This shaft carries a model servo's horn: 0.44 N m at stall, with 22 N sideways at its tip. Heights count from its lower end.

- 0 to 2.5 mm: ball bearing, 4 mm bore, inner ring 4.7 mm outside; stays on.
- 4.5 to 10.1 mm: steel gear, 6.4 mm bore, fitted from below; must never slip.
- 14.3 to 16.8 mm: ball bearing, 6 mm bore, inner ring 6.9 mm outside; owners lift it off by hand.
- Above: horn with a 25-tooth, 5.9 mm spline socket up to 3.3 mm deep, held by an M3 screw. Its hub must stay above 17.4 mm.

From below, a potentiometer's split 2.5 mm shaft enters 3.85 mm. It has a flat 0.75 mm from the axis and must follow without play. The gear's travel stop must point the way the flat faces.

Dust and splashes get in. Yearly need: 100,000.

Spline, D socket and stepped body in one small part suit metal injection moulding at 100,000 a year. Stainless 420 stands the splashes. Only the seats are ground.

The diameters let each neighbour on from its own end. The lower journal is 4.006 mm, a press fit, under a 4.6 mm shoulder that touches the inner ring only. The gear seat is 6.42 mm. Above it a 6.8 mm hub stops the gear and carries the upper bearing, whose 5.988 mm journal lets it slip off.

A 1.5 x 5 mm pin, 90 degrees from the flat, keys the gear. At stall it sees 440 / 3.2 = 138 N, or 18 MPa in shear.

The D socket's flat leans from 0.77 to 0.69 mm off the axis, which squeezes the split shaft tight. A hollow continues above it to 10 mm, so the thick middle is cored.

The spline ends at 20.9 mm, which keeps the deepest horn 0.2 mm clear.

CAD program (CadQuery, mm):

```python
"""Output shaft. Its lower end, from which the brief counts heights, lies at z = 9.8; the flat and the gear's travel stop face +x."""

import math
import cadquery as cq


def polar(radius, angle):
    return (radius * math.cos(math.radians(angle)), radius * math.sin(math.radians(angle)))


def level(z):
    return cq.Workplane("XY", origin=(0, 0, z))


PRESS = 0.02  # interference on the diameter of seats
GEAR_TOP = 19.9
HUB_D, HUB_TOP = 6.8, 24.1
SEAT_D, SEAT_Z = 6.4, 13.0
SHOULDER_D = 4.6  # bears on the lower inner ring only
SPLINE_TEETH, SPLINE_D, SPLINE_ROOT, SPLINE_TOP = 25, 5.9, 5.3, 30.7  # standard 25T servo spline
SPLINE_CHAMFER, SPLINE_RUN_OUT = 0.35, 0.3
HORN_THREAD, HORN_PITCH, HORN_DEPTH, HORN_HOLE, HORN_MOUTH = 3, 0.5, 6, 8, 4.2  # M3 horn screw
SOCKET_DEPTH, CORE_DEPTH = 4.2, 10  # D socket for the potentiometer, and the drafted hollow over it
SOCKET_PLAY, SOCKET_WEDGE = 0.02, 0.08  # its flat leans in and squeezes the split shaft, so that the feedback has no play
KEY_D = 1.5
KEY_L = 5
KEY_ANGLE = 90
UPPER_BORE, UPPER_WIDTH = 6, 2.5  # MR106, shielded in the narrow width W2.5 that servos take; the open MR106 has the same sizes
LOWER_BORE, LOWER_WIDTH = 4, 2.5  # MF74 ZZ
LOWER_Z = 9.8
LOWER_JOURNAL, UPPER_JOURNAL = LOWER_BORE + 0.006, UPPER_BORE - 0.012  # m5 below; f5 above, where the bearing drops on and lifts off for a gear change
POT_SHAFT = 2.5
POT_FLAT = 0.75


def d_profile(z, play=0, wedge=0):
    radius, flat = POT_SHAFT / 2 + play, POT_FLAT + play - wedge
    half = math.sqrt(radius**2 - flat**2)
    return level(z).moveTo(flat, half).threePointArc((-radius, 0), (flat, -half)).close()


journal, upper_top = LOWER_Z + LOWER_WIDTH, HUB_TOP + UPPER_WIDTH
shaft = (
    cq.Workplane("XZ")
    .polyline([
        (0, LOWER_Z), (LOWER_JOURNAL / 2 - 0.15, LOWER_Z), (LOWER_JOURNAL / 2, LOWER_Z + 0.3), (LOWER_JOURNAL / 2, journal),
        (SHOULDER_D / 2, journal), (SHOULDER_D / 2 + 0.02, SEAT_Z), (SEAT_D / 2 + PRESS / 2, SEAT_Z + 0.6), (SEAT_D / 2 + PRESS / 2, GEAR_TOP),
        (HUB_D / 2, GEAR_TOP), (HUB_D / 2, HUB_TOP), (UPPER_JOURNAL / 2, HUB_TOP), (UPPER_JOURNAL / 2, upper_top - 0.3), (SPLINE_D / 2, upper_top),
        (SPLINE_D / 2, SPLINE_TOP - SPLINE_CHAMFER), (SPLINE_D / 2 - SPLINE_CHAMFER, SPLINE_TOP), (0, SPLINE_TOP)])
    .close()
    .revolve(360, (0, 0, 0), (0, 1, 0))
)

# spline
grooves = (
    cq.Sketch()
    .parray(SPLINE_ROOT / 2, 0, 360, SPLINE_TEETH)
    .polygon([(0, -0.06), (0.5, -0.42), (0.5, 0.42), (0, 0.06), (0, -0.06)])
    .reset()
    .clean()
)
shaft = shaft.cut(level(upper_top + SPLINE_RUN_OUT).placeSketch(grooves).extrude(SPLINE_TOP - upper_top))

# keyseat for the round key, running out in the hub
key_plane = cq.Plane(
    origin=(*polar(SEAT_D / 2, KEY_ANGLE), GEAR_TOP - KEY_L / 2), xDir=(0, 0, 1), normal=(*polar(1, KEY_ANGLE), 0)
)
key_end = cq.Workplane("XY", origin=(*polar(SEAT_D / 2, KEY_ANGLE), GEAR_TOP - KEY_L))
shaft = (
    shaft
    .cut(cq.Workplane(key_plane).slot2D(KEY_L + KEY_D, KEY_D).extrude(KEY_D))
    .cut(key_end.circle(KEY_D / 2).extrude(KEY_L))
    .cut(key_end.sphere(KEY_D / 2))
    .cut(key_end.sphere(KEY_D / 2).translate((0, 0, KEY_L)))
)

shaft = (
    shaft
    .faces(">Z").workplane(origin=(0, 0, SPLINE_TOP))
    .cskHole(HORN_THREAD, HORN_MOUTH, 90, depth=HORN_DEPTH)
    .faces(">Z").workplane(origin=(0, 0, SPLINE_TOP))
    .hole(HORN_THREAD - HORN_PITCH, HORN_HOLE)
)

# D socket
throat = d_profile(LOWER_Z + SOCKET_DEPTH, SOCKET_PLAY, SOCKET_WEDGE)
socket = cq.Solid.makeLoft([d_profile(LOWER_Z, SOCKET_PLAY).val(), throat.val()], True)
shaft = shaft.cut(cq.Workplane(obj=socket)).cut(throat.extrude(CORE_DEPTH - SOCKET_DEPTH, taper=1))
shaft = shaft.faces("<Z").wires(cq.selectors.LengthNthSelector(0)).edges().chamfer(0.2)

result = shaft
```
